This is the foot of a 3 kg robot arm, 2,000 a year. From the table up, on the arm's vertical axis: four M8 bolts on a 130 mm circle at 45° to the axes, and two 5 mm pins at 61 mm radius to either side; a closing plate, 112 mm across and 3 mm thick, let in from below, with four M3 screws on an 89 mm circle. At the front, a cable connector needs a flat face 67 mm out, centred 24 mm up, with a 22 mm opening and M3 screws 15 mm above and below.

The first joint's 83.97 mm h6 spigot enters 9.5 mm deep from the top, at 74.5 mm. It has sixteen radial M3 threads 5 mm below that edge, a 3 mm dowel at 38.5 mm radius toward the front, midway between two threads and standing out 4 mm, and a 7 x 2 mm rubber band to cover the screws. The joint above is 96 mm across. It tilts or twists the foot with up to 107 N m, in workshops with splash and knocks.

The load is small: tilted along a diagonal, with two bolts 130 mm apart, 107 N m puts 107 / 0.130 = 820 N on one bolt. So shape decides. A flared hollow with a side boss, 2,000 times a year, suits gravity die casting in A356, with the seats machined afterwards and the outside painted.

The hollow opens downward, so the die's core draws straight out and the connector's leads can be reached. The flare runs from the squarish foot to the 96 mm joint. A V-shaped pocket over each bolt leaves 12 mm from the bolt's axis to its walls, enough for a 16 mm washer and a key. Behind each pocket a rib backs the wall and takes a cover screw.

At the top, a 4 mm wall stays between the band's groove and the bore, and a 7.2 mm ledge stops the spigot and holds the dowel's slot. That slot is close across and free radially, so that it doesn't fight the spigot. The metal is thickest in the connector's boss, nearly 22 mm before its opening is bored, and heavy beside the pockets; the die needs chills at both.

CAD program (build123d, mm):

```python
"""Base."""

import math
from types import SimpleNamespace as Sizes
from build123d import *

SHOULDER_HEIGHT = 135
SEAM_GAP = 0.5  # between a sleeve and the housing that turns on it
SLEEVE_DEPTH = 9.5
SLEEVE_LIP = 1.5
BAND_WIDTH = 7
BAND_THICK = 2
SEAM_SCREW_Z = SLEEVE_LIP + BAND_WIDTH / 2
SEAM_LEDGE = 7.5  # width of the face that carries the dowel, less 0.3 for the core's draft
DOWEL_D = 3
DOWEL_INSET = 3.5
DOWEL_PLAY, DOWEL_SLOT, DOWEL_SLOT_DEPTH = 0.02, 3.8, 4.7  # the dowel's other end stands in a radial slot
LEAD = 0.5
M3, M3_CORE, M3_CLEAR, M3_SINK = 3, 2.5, 3.4, 6.8
WALL = 4
WEB = 7
OUTPUT_SEAL_STEP = 1
FRONT_BEARING_Z, BEARING_WIDTH = 24.5, 7
END_TURNS = 4
WAVE_WASHER = 1
BRAKE_LENGTH = 14
RING_WEB, RING_THICK = 2.5, 1.8  # of the motor's encoder ring, and of the output's
SHAFT_NUT = 2.5
TUBE_NUT = 3
LEG_SKIRT_WALL = 1.5
READER_THICK = 1.6
READER_GAP = 0.6
ENCODER_PLATE_THICK = 5
TUBE_BEARING_WIDTH = 4
SPACER_LENGTH = 6
BOARD_THICK = 1.6


def joint_sizes(**given):
    """Sizes of the joint above. The foot uses only d, spigot, dowel_r, seam_angles and port_z, the height of the shoulder's axis in that joint."""
    s = Sizes(**given)
    s.spigot = s.gear_d - 6
    s.dowel_r = s.spigot / 2 - DOWEL_INSET
    s.gear_screw_r = s.gear_d / 2 - 3
    s.output_seal_d = s.gear_d + 2 * OUTPUT_SEAL_STEP
    s.flange_angles = [360 * k / s.flange_screws for k in range(s.flange_screws)]
    s.seam_angles = [a + 180 / s.flange_screws for a in s.flange_angles]  # one seam screw between each two of the flange
    s.race_d = s.gear_d - 14
    s.spline_d = s.gear_d - 20
    s.nose_seal_d = s.nose_d + 6
    s.tube_pilot_d = s.nose_d + 2
    s.tube_screw_r = s.nose_seal_d / 2 + 3
    s.leg_r = s.stator_d / 2 + 4
    s.leg_side = s.leg_r * math.sqrt(0.5) - 4
    s.plate_d = s.stator_d + 14
    s.legs_d = s.plate_d + 2 * LEG_SKIRT_WALL
    s.lead_notch_r = s.stator_d / 2 - 6
    s.brake_screw_r = s.brake_d / 2 - 3.5
    s.reader_screw_r = s.ring_d / 2 + 4
    s.reader_d = 2 * s.reader_screw_r + 5
    s.web_z = s.gear_z - s.gear_grip + s.gear_screw - WEB
    s.spline_ring, s.flexspline_ring = s.flex_d + 1, s.stator_d + 3  # bores of the gear's two O-rings
    s.stack_z = FRONT_BEARING_Z + BEARING_WIDTH + 1 + END_TURNS
    s.rear_bearing_z = s.stack_z + s.rotor_seat + END_TURNS + 1
    s.motor_end_z = s.rear_bearing_z + 3
    s.brake_z = s.rear_bearing_z + BEARING_WIDTH + WAVE_WASHER + 1.5
    s.ring_z = s.brake_z + BRAKE_LENGTH + 0.5
    s.shaft_end_z = s.ring_z + RING_WEB + SHAFT_NUT
    s.output_ring_z = s.shaft_end_z + 0.5
    s.ring_top_z = s.output_ring_z + RING_THICK
    s.encoder_plate_z = s.ring_top_z + READER_GAP + READER_THICK
    s.deck_z = s.encoder_plate_z + ENCODER_PLATE_THICK
    s.tube_bearing_z = s.encoder_plate_z + 0.5
    s.tube_end_z = s.tube_bearing_z + TUBE_BEARING_WIDTH + TUBE_NUT
    s.board_z = s.deck_z + SPACER_LENGTH
    s.post_z = s.board_z + BOARD_THICK
    s.cap_seat_z = s.post_z + s.post
    return s


MAIN_SHAFT = dict(gear_screw=30, plate_angles=[105, 255], rotor_seat=20, shaft_bore=17, nose_d=20, nose_seal=4, circlip=1.2, circlip_groove_d=19, shaft_end_d=23, shaft_flats=21, journal=25,
                  rotor_bore=28, bearing_d=37, hub_d=40, seal_d=32, tube_d=16, tube_bore=12, tube_seat=15, tube_bearing_d=21, ring_d=44, post=18, flange_screws=16, wall=WALL)
LARGE = joint_sizes(name="Large", d=96, belly_d=102, belly_z=68, top_d=94, length=137, port_z=60, port_end=65.5, rim_z=101, disc_d=69,
                    gear_d=90, gear_z=29, gear_grip=20, flex_d=51, flange_screw_r=31, gear_angles=[30 * k for k in range(12)], stator_d=70, stack=20, rotor_d=42, brake_d=60, **MAIN_SHAFT)
BASE_HEIGHT = SHOULDER_HEIGHT - LARGE.port_z - SEAM_GAP
FOOT_D, FOOT_SQUARE, FOOT_THICK = 141, 0.06, 7.5
FLARE = [(FOOT_THICK, 135, 0.06), (18, 117, 0.04), (29, 106.5, 0.022), (40, 101, 0.01), (52, 99, 0.003), (64, 98, 0)]  # z, diameter, squareness
BASE_ROOM = [(52, 0), (51, 8), (46, 20), (43.5, 34), (42, 56)]  # radius, z
FOOT_BOLT_R, FOOT_BOLT_D = 65, 9  # four M8 bolts on a 130 circle
FOOT_PIN_R, FOOT_PIN_D = 61, 5
CORNERS = [45, 135, 225, 315]
POCKET_APEX, POCKET_ROUND = 49.6, 5
COVER_D, COVER_THICK, COVER_SCREW_R = 112, 3, 44.5
INLET_X, INLET_Z, INLET_BORE, INLET_SCREWS = 67, 24, 22, 30  # face for a size 3A bulkhead housing
INLET_BOSS_WIDTH, INLET_BOSS_TAPER = 34, 10
LOW = (Align.CENTER, Align.CENTER, Align.MIN)
OVER = Rot(180, 0, 0)


def sin(degrees):
    return math.sin(math.radians(degrees))


def cos(degrees):
    return math.cos(math.radians(degrees))


def tan(degrees):
    return math.tan(math.radians(degrees))


def polar(r, angle, z=0):
    return Vector(r * cos(angle), r * sin(angle), z)


def half_section(*run):
    """A sketch on XZ through (radius, z) corners; a list among them is a smooth curve, and a corner's third number rounds it."""
    edges, last = [], None
    parts = [[Vector(r, 0, z) for r, z, *_ in (item if isinstance(item, list) else [item])] for item in run]
    for points in parts + [parts[0][:1]]:
        if last is not None and (points[0] - last).length > 1e-6:
            edges.append(Edge.make_line(last, points[0]))
        if len(points) > 1:
            edges.append(Edge.make_spline(points))
        last = points[-1]
    face = Face(Wire(edges))
    for item, points in zip(run, parts):
        if isinstance(item, tuple) and len(item) == 3:
            face = face.fillet_2d(item[2], [face.vertices().sort_by_distance(points[0])[0]])
    return face


def bowed_square(d, squareness, z):
    """A circle drawn out toward four corners."""
    return Face(Wire([Edge.make_spline([polar(d / 2 * (1 - squareness * cos(4 * a)), a, z) for a in range(c, c + 91, 15)], tangents=[polar(1, c + 90), polar(1, c + 180)])
                      for c in CORNERS]))


def on_circle(r, z, angles, turn=Rot()):
    return [Pos(polar(r, a, z)) * turn for a in angles]


def radial(r, z, angles):
    """Places on a cylinder, each with its Z pointing outward."""
    return [Rot(0, 0, a) * Pos(r, 0, z) * Rot(0, 90, 0) for a in angles]


def holes(name, places, d, depth, thread=0, tap=0, sink=0, ream=False, flat=False):
    """Equal holes, each going down its place's Z. thread is the size and tap its depth; sink is a countersink's diameter."""
    return Sizes(name=name, places=places, d=d, depth=depth, thread=thread, tap=tap, sink=sink, ream=ream, flat=flat)


def tapped(name, places, tap, through=False):
    return holes(name, places, M3_CORE, tap + (1.5 if through else 1), M3, tap)


def cut_holes(*groups):
    for h in groups:
        r, mouth = h.d / 2, (h.thread or h.d) / 2
        wall = [(h.sink / 2, 0.5), (h.sink / 2, 0), (mouth, mouth - h.sink / 2)] if h.sink else [(mouth, 0.5)]
        wall += [(mouth, -h.tap), (r, -h.tap)] if h.thread else []
        tip = 0 if h.flat else r / tan(59)
        with Locations(*h.places):
            add(Solid.revolve(half_section((0, 0.5), *wall, (r, -h.depth), (0, -h.depth - tip)), 360, Axis.Z),
                rotation=(0, 0, 50), mode=Mode.SUBTRACT)


def cut_dowel_slot(place):
    """Close on the dowel across, and free along the place's X, so that it doesn't fight the spigot."""
    with BuildSketch(Plane(place)) as slot:
        SlotOverall(DOWEL_SLOT, DOWEL_D + DOWEL_PLAY)
    extrude(slot.sketch, -DOWEL_SLOT_DEPTH, mode=Mode.SUBTRACT)


def cut_sleeve(place, size):
    """Bore, lip, band groove and dowel slot of a sleeve."""
    bore, r, groove_end = size.spigot / 2, size.d / 2, -SLEEVE_LIP - BAND_WIDTH
    inside = half_section((0, 1), (bore + LEAD, 1), (bore + LEAD, 0), (bore, -LEAD), (bore, -SLEEVE_DEPTH), (0, -SLEEVE_DEPTH))
    outside = half_section((r + 1.5, 1), (r, 1), (r, -SLEEVE_LIP), (r - BAND_THICK, -SLEEVE_LIP), (r - BAND_THICK, groove_end), (r + 1.5, groove_end))
    with Locations(place):
        add([Solid.revolve(section, 360, Axis.Z) for section in (inside, outside)], mode=Mode.SUBTRACT)
    cut_dowel_slot(dowel_place(place, size))


def dowel_place(place, size):
    return place * Pos(size.dowel_r, 0, -SLEEVE_DEPTH)


def sleeve_holes(place, size):
    wall = (size.d - size.spigot) / 2 - BAND_THICK
    return [holes("SEAM SCREWS", [place * p for p in radial(size.d / 2 - BAND_THICK, -SEAM_SCREW_Z, size.seam_angles)], M3_CLEAR, wall + 0.5, sink=M3_SINK + 0.1)]


BASE_SLEEVE = Pos(0, 0, BASE_HEIGHT)
INLET_PLACE = Location(Plane((INLET_X, 0, INLET_Z), x_dir=(0, 0, 1), z_dir=(1, 0, 0)))


def base_body(stock=0):
    with BuildPart() as body:
        loft([bowed_square(FOOT_D + 0.3, FOOT_SQUARE, -stock), bowed_square(FOOT_D, FOOT_SQUARE, FOOT_THICK)])
        with BuildPart():
            loft([bowed_square(d, squareness, z) for z, d, squareness in FLARE])
            # a V-shaped pocket over each bolt
            with BuildSketch() as pocket:
                tip = POCKET_APEX - POCKET_ROUND * (1 / sin(45) - 1)
                Polygon((tip, 0), (tip + 35, -35), (tip + 35, 35), align=None)
                fillet(pocket.vertices().sort_by(Axis.X)[0], POCKET_ROUND)
            wedge = extrude(pocket.sketch, BASE_HEIGHT, dir=(-sin(1), 0, cos(1)), mode=Mode.PRIVATE)
            with PolarLocations(0, len(CORNERS), CORNERS[0]):
                add(wedge, mode=Mode.SUBTRACT)
        revolve(half_section((0, FLARE[-1][0]), (LARGE.d / 2 + 0.4, FLARE[-1][0]), (LARGE.d / 2 + 0.2, BASE_HEIGHT + stock), (0, BASE_HEIGHT + stock)))
        # arched boss of the inlet
        with BuildSketch(Plane.YZ.offset(INLET_X + stock)) as arch:
            with Locations((0, INLET_Z + 2)):
                Circle(INLET_BOSS_WIDTH / 2)
            half, flank = INLET_BOSS_WIDTH / 2, INLET_Z + 10
            Polygon((half * cos(2), INLET_Z + 2 + half * sin(2)), (-half * cos(2), INLET_Z + 2 + half * sin(2)), (-half - flank * tan(2), -8), (half + flank * tan(2), -8), align=None)
        with BuildPart():
            extrude(arch.sketch, INLET_X - 40, dir=(-1, 0, 0), taper=-INLET_BOSS_TAPER)
            split(bisect_by=Plane.XY.offset(-stock), keep=Keep.TOP)
    return body.part


def base_room(stock=0):
    """Open to the table, with a rib behind each pocket."""
    ledge, top = LARGE.spigot / 2 - SEAM_LEDGE, BASE_ROOM[-1][1]
    with BuildPart() as room:
        revolve(half_section((0, -stock - 1), (BASE_ROOM[0][0] + 0.2, -stock - 1), *BASE_ROOM[1:], (ledge + 0.5, top + 2), (ledge, BASE_HEIGHT + stock + 1), (0, BASE_HEIGHT + stock + 1)))
        with Locations(*on_circle(POCKET_APEX + 1.5, -stock - 2, CORNERS)):
            Cone(10.5, 12.5, top + stock + 6, align=LOW, mode=Mode.SUBTRACT)
    return room.part


def base_holes():
    return Sizes(below=[holes("BOLT HOLES", on_circle(FOOT_BOLT_R, 0, CORNERS, OVER), FOOT_BOLT_D, FOOT_THICK + 1),
                        holes("PIN HOLES", on_circle(FOOT_PIN_R, 0, [90, 270], OVER), FOOT_PIN_D, 5, ream=True),
                        tapped("COVER SCREWS", on_circle(COVER_SCREW_R, COVER_THICK + 0.2, CORNERS, OVER), 8.5)],
                 inlet=[tapped("INLET SCREWS", [INLET_PLACE * Pos(way * INLET_SCREWS / 2, 0) for way in (1, -1)], 9.5)],
                 sleeve=sleeve_holes(BASE_SLEEVE, LARGE))


with BuildPart() as piece:
    add(base_body())
    add(base_room(), mode=Mode.SUBTRACT)
    with Locations((0, 0, -1)):
        Cylinder(COVER_D / 2 + 0.3, COVER_THICK + 1.2, align=LOW, mode=Mode.SUBTRACT)
    with Locations(INLET_PLACE * Pos(0, 0, 1) * OVER):
        Cylinder(INLET_BORE / 2, 30, align=LOW, mode=Mode.SUBTRACT)
    cut_sleeve(BASE_SLEEVE, LARGE)
    cut_holes(*(h for group in vars(base_holes()).values() for h in group))

result = piece.part
```
